In a hollow servo motor, a thin ball bearing steadies the rotor's front end. This part holds it in the motor housing. All distances run forward from the stator core's front face.

- Housing bore 102 mm, ending at 24 mm in a shoulder with a 100 mm opening. The stator core is shrunk into the same bore, against this part's rear end, and the two are then potted in.
- End turns of the winding: 95 mm outside, 17 mm long.
- Bearing: sealed, 55 x 72 x 9 mm, from 23 to 32 mm, fitted from the front. It must be free to shift as the rotor warms.
- When the housing is pulled off forwards for repair, the bearing must come off the rotor with it.
- The actuator's rod pushes up to 0.45 L/s of air past here, which must not blow through the bearing.
- Radial load 200 N with robot shocks; no thrust.
- Nothing beyond 36 mm. 1,200 a year.

The load is light, 200 N on a 72 x 9 mm seat or 0.3 MPa, so the shape follows the space round the winding. I turn it from 6061-T6, which grows with the aluminium housing.

A rim 2 mm thick reaches back round the end turns with 1.5 mm to spare and guides the part in the bore. A 4 mm web, 3 mm ahead of the winding, stops against the housing's shoulder. From it a 79 mm hub carries the bearing seat, out to 34 mm.

The seat is bored 72.03 mm, so the outer ring slides. Behind it a lip with a 67 mm opening stands 1 mm clear in use. Pull the housing off and the lip catches the ring. This presses the rim back on the stator core, which is shrunk in and holds it.

Six 7 mm holes in the web give 231 mm² for air. At 0.45 L/s it moves at about 2 m/s, an easier way than past the bearing's seals.

The model, in CadQuery:

```python
"""Front bearing carrier. The bearing floats in its seat. When the housing is pulled off, the lip behind the seat draws the bearing off the rotor."""

import math
import cadquery as cq


def ring(radius, angles):
    return [(radius * math.cos(math.radians(a)), radius * math.sin(math.radians(a))) for a in angles]


EDGE = 0.5  # edge break and lead-in
PLAY = 0.05  # taken off every spigot
STATOR_D = 102
CARRIER_RIM_BORE = 98
CARRIER_RIM_L = 20
CARRIER_WEB = 4
CARRIER_HUB_D = 79
CARRIER_L = 34
CARRIER_LIP_BORE, CARRIER_LIP_T, CARRIER_AIR, CARRIER_AIR_D = 67, 2, ring(44, range(30, 360, 60)), 7
FRONT_BEARING = (55, 72, 9)


def half_section(*points):
    """Half the section of a turned piece, from (diameter, z) corners."""
    return cq.Workplane("XZ").polyline([(d / 2, z) for d, z in points]).close()


d, seat, web, lip = STATOR_D - PLAY, FRONT_BEARING[1] + 0.03, CARRIER_RIM_L + CARRIER_WEB, CARRIER_RIM_L + CARRIER_LIP_T
carrier = half_section(
    (CARRIER_RIM_BORE, 0), (d, 0), (d, web - EDGE), (d - 2 * EDGE, web), (CARRIER_HUB_D, web), (CARRIER_HUB_D, CARRIER_L),
    (seat + 2 * EDGE, CARRIER_L), (seat, CARRIER_L - EDGE), (seat, lip), (CARRIER_LIP_BORE, lip), (CARRIER_LIP_BORE, CARRIER_RIM_L),
    (CARRIER_RIM_BORE, CARRIER_RIM_L),
).revolve(360, (0, 0, 0), (0, 1, 0))

# the air that the rod moves passes here, not through the bearing
air = cq.Workplane("XY", origin=(0, 0, web)).pushPoints(CARRIER_AIR).circle(CARRIER_AIR_D / 2).extrude(-CARRIER_WEB)

result = carrier.cut(air)
```
